- Closes the lower end of a corner post of a machine cell and passes the post's load to a levelling foot.
- Datum: the post's axis and its flat lower end. The post is an 80 x 80 mm aluminium profile with 4 mm corner radii, and is hollow in the middle, about 37 mm square.
- Four cores at x = ±20, y = ±20 are tapped M8, 15 deep.
- The foot has an M16 stem on the post's axis, which may rise 30 mm into the hollow.
- The cell weighs up to 450 kg. While it is being levelled it can stand on two feet: 2.2 kN each.
- Wet mopping, indoors.
- 80 a year.

The plate must give the stem a thread and carry its push from the hollow middle out to the post's walls. Mild steel takes both in one flat piece, laser-cut, then tapped and countersunk.

Thickness follows from the thread: 15 mm gives M16 nearly one diameter of engagement. Bending is then small. Taken as a beam over the 40 mm between screw rows, 2200 x 40 / 4 = 22,000 N mm on a section of 64 x 15²/6 = 2400 mm³ gives 9 MPa.

The outline repeats the post, 80 x 80 with 4 mm corners, so no edge stands out. Four countersunk M8 holes sit on the cores; the screw heads end flush and pull the plate central. About 11 mm of steel remains between each head and the M16 thread. Black paint protects it from the mop water.

The part in OpenSCAD (millimetres):

```openscad
// Foot plate, drawn upside down: z = 0 lies against the post's lower end, and z points down to the floor.

$fn = 96;

GRID = 40;  // profile module
CORNER = 4;
FOOT_PLATE_T = 15;
BORE = 16;
SCREW = 8;
CLEARANCE = 9;
SUNK_HEAD = 2.24;  // ISO 10642, times the thread
eps = 0.01;


// The room of a countersunk screw whose head ends at z = 0.
module sunk_hole(m, deep, above = 0) {
    head = SUNK_HEAD * m / 2;
    hole = CLEARANCE / 2;
    rotate_extrude()
        polygon([[0, above], [head + above, above], [hole, hole - head], [hole, -deep], [0, -deep]]);
}


difference() {
    linear_extrude(FOOT_PLATE_T)
        difference() {
            offset(r = CORNER)
                square(2 * GRID - 2 * CORNER, center = true);
            circle(d = BORE);
        }
    for (x = [-GRID / 2, GRID / 2], y = [-GRID / 2, GRID / 2])
        translate([x, y, FOOT_PLATE_T])
            sunk_hole(SCREW, FOOT_PLATE_T + eps, eps);
}
```
